- Carries up to 167 N m from a joint's gear cup to its torque sensor, inside the output bearing.
- Datum: joint axis; z toward the output.
- Gear cup: boss from z = 16.8 to 21.8, bore 21, eight M4 screws on a 30 mm circle at 22.5° + 45°k, driven from the gear's side. A 0.2 mm friction shim lies on the boss. The cup must run true.
- Bearing inner ring: bore 50, z = 25 to 38.
- Torque sensor: enters that bore down to z = 36 and must clamp the ring. Eight M5 screws on a 41 mm circle at 45°k; 4 mm dowels, 12 long, on the same circle.
- A hollow shaft, 18 outside and 15 inside, is fixed in from the gear's side; cables pass through it.
- Housing bore round it: 67. Greased. 200 a year.

Two bolt rings, dowels and a shaft share a 50 mm circle, which leaves only 1.5 to 2 mm between some holes and their neighbours. C45 steel gives those sections and the threads the strength they need.

The hub is turned from bar, with pilot, bore and the 50 mm bearing seat in one chucking, so that the cup runs true to the bearing; a grooving tool reaches the seat behind the shoulder. A 20.99 mm spigot centres the cup and ends 0.5 mm short of the boss's far face. A 56 mm shoulder from z = 22 to 25 meets the bearing ring. The top ends at z = 35.8, so 0.2 mm of air stays under the sensor and its screws clamp the ring, not the hub.

Four dowels carry the torque: 167 / (4 × 0.0205) = 2.0 kN each, about 85 MPa on holes 6 mm deep. One is out of the regular spacing, so the sensor fits one way only. The shaft is pressed in against a 15 mm step. Both bolt rings are tapped right through, which leaves no blind threads to clean.

The model, in build123d:

```python
"""Output hub 25. Its spigot centres the flexspline; the output shaft is pressed in behind the spigot, against a step."""

import math
from dataclasses import dataclass
from build123d import *

GEAR_PLAY = 0.01  # H6/h5 pilots that centre the three parts of a strain wave gear
LEAD = 0.5  # lead-in chamfers
SENSOR_T = 10
SENSOR_NECK = 7
SENSOR_SPIGOT = 2
SPOKES = 4
FRONT_T = 11
FRONT_SPIGOT = 2
SHIM_T = 0.2
DRAW_GAP = 0.2
HUB_SPIGOT = 1.5
HUB_STOP = 1.5
RETAINER_T = 1.5
RETAINER_LAP = 0.9
WINDING_GAP = 0.5
NOSE_L = 1.5
JOINT_PIN, SMALL_PIN = (4, 12), (3, 10)  # dowels
BRAKE_T = 12
RING_T = 3
CHIP_H = 0.7
ENCODER_GAP = 0.5
BOARD_T = 1.6
STUD_LS = (8, 6)


@dataclass(frozen=True)
class Drive:
    size: int  # of the strain wave gear
    screws: int  # in each bolt ring but the housing flange's
    spline: tuple  # circular spline: diameter, width, bolt circle, screw, pilot
    cup: tuple  # flexspline: pitch diameter, length, boss diameter, boss thickness, bolt circle, screw
    roller: tuple  # crossed roller bearing: bore, diameter, width, z
    seal: tuple  # output seal: bore, diameter
    housing: tuple  # diameter, flange diameter, flange's bolt circle, number of its screws
    sensor: tuple  # rim's bore, rim's diameter, spoke width, hub's bolt circle, rim's screw, hub's screw
    stator: tuple  # diameter, bore, stack, end winding, rotor's bore
    motor: tuple  # housing diameter, tie circle, tie length, brake's bolt circle, radius of the lead's hole
    front: tuple  # input bearings: bore, diameter, width
    rear: tuple
    wave: tuple  # wave washer behind the rear bearing: bore, sheet, working height
    shaft: tuple  # input shaft: bore, nose, bolt circle
    tube: tuple  # output shaft: diameter, bore
    gauge: tuple  # radius and angle of the mouth of the gauge ring's socket, between two of the hub's screws
    pin: tuple = SMALL_PIN  # dowels between output hub and torque sensor

    @property
    def nut_z(self):
        return self.roller[3] + self.roller[2]

    @property
    def face_z(self):  # the torque sensor's face, on which the next link sits
        return self.nut_z + SENSOR_NECK + SENSOR_T

    @property
    def hub_z(self):  # the output hub's faces toward flexspline and torque sensor; its spigot reaches lower
        return self.cup[1] + SHIM_T, self.nut_z - SENSOR_SPIGOT - DRAW_GAP

    @property
    def pilot_d(self):  # of the flexspline on the hub
        return self.tube[0] + 2 * HUB_SPIGOT

    @property
    def spoke_angle(self):  # no spoke lies in line with a radial screw
        return 180 / math.lcm(self.screws, SPOKES)

    @property
    def rim_pcd(self):
        return (self.sensor[0] + self.sensor[1]) / 2

    @property
    def front_z(self):  # the front flange's face toward the motor housing
        return -self.spline[1] - FRONT_T

    @property
    def retainer_z(self):
        return self.front_z - FRONT_SPIGOT - RETAINER_T

    @property
    def retainer_d(self):  # the motor housing's mouth
        return self.stator[0] + 2 * RETAINER_LAP

    @property
    def stack_z(self):  # the stator stack's rear face
        return self.retainer_z - WINDING_GAP - self.stator[3] - self.stator[2]

    @property
    def wall_z(self):  # inside of the motor housing's rear wall
        return self.stack_z - self.stator[3] - WINDING_GAP

    @property
    def rear_z(self):
        return self.wall_z - self.rear[2] - 1

    @property
    def tail_z(self):  # end of the input shaft
        return self.rear_z - BRAKE_T - 0.5 - RING_T

    @property
    def reader_z(self):
        return self.rear_z - BRAKE_T - STUD_LS[0]

    @property
    def board_z(self):  # the board's face toward the motor
        return self.reader_z - BOARD_T - STUD_LS[1]

    @property
    def ring_z(self):  # the encoder rings' faces
        return self.reader_z + CHIP_H + ENCODER_GAP

    @property
    def tube_z(self):  # ends of the output shaft
        return self.ring_z - NOSE_L, self.hub_z[1] - HUB_STOP


SIZE_25 = Drive(25, 8, spline=(85, 10, 75, 4, 67), cup=(63.5, 21.8, 40, 5, 30, 4), roller=(50, 80, 13, 25), seal=(56, 68), housing=(86.4, 99, 92.5, 16),
                sensor=(72, 90, 8, 41, 4, 5), stator=(70, 51, 18, 5, 40), motor=(85, 78, 40, 54, 28), front=(40, 52, 7), rear=(25, 37, 7),
                wave=(30.6, 0.4, 1.6), shaft=(20, 24, 32), tube=(18, 15), gauge=(22, 247.5), pin=JOINT_PIN)


def polar(r, angle, z=0):
    return Vector(r * math.cos(math.radians(angle)), r * math.sin(math.radians(angle)), z)


def ring_of(pcd, count, z=0, start=None):
    """Points of a bolt ring; the first lies half a step from x unless start is given."""
    return [polar(pcd / 2, (180 / count if start is None else start) + k * 360 / count, z) for k in range(count)]


def half_section(*points):
    """The section of a round piece through corners (diameter, z) or (diameter, z, chamfer), to revolve about z."""
    at, outline = [Vector(p[0] / 2, 0, p[1]) for p in points], []
    for k, p in enumerate(points):
        outline += [at[k] + (q - at[k]).normalized() * p[2] for q in (at[k - 1], at[(k + 1) % len(at)])] if len(p) > 2 else [at[k]]
    return Face(Wire.make_polygon(outline))


def dowel_holes(pin, spare=0):
    """Reamed holes at the current places for half of a dowel's length."""
    Hole(pin[0] / 2, pin[1] / 2 + spare)


def hub_pins(s, z=0):
    """They carry the torque from the output hub to the torque sensor."""
    gaps = ring_of(s.sensor[3], s.screws, z)
    return [*gaps[:-2:2], gaps[-1]]


s = SIZE_25

(low, top), seat, (d, bore) = s.hub_z, s.roller[3], s.tube
spigot, end = s.pilot_d - GEAR_PLAY, s.cup[1] - s.cup[3] + 0.5
with BuildPart() as hub:
    revolve(half_section((d + 0.5, end), (spigot, end, 0.3), (spigot, low), (s.seal[0], low, LEAD), (s.seal[0], seat), (s.roller[0], seat), (s.roller[0], top, LEAD),
                         (bore, top, 0.3), (bore, s.tube_z[1]), (d, s.tube_z[1]), (d, low + 1), (d + 0.5, low)), Axis.Z)
    with Locations(*ring_of(s.cup[4], s.screws, top)):
        Hole(s.cup[5] / 2, top - low)
    with Locations(*ring_of(s.sensor[3], s.screws, top, 0)):
        Hole(s.sensor[5] / 2, top - low)
    with Locations(*hub_pins(s, top)):
        dowel_holes(s.pin)

result = hub.part
```
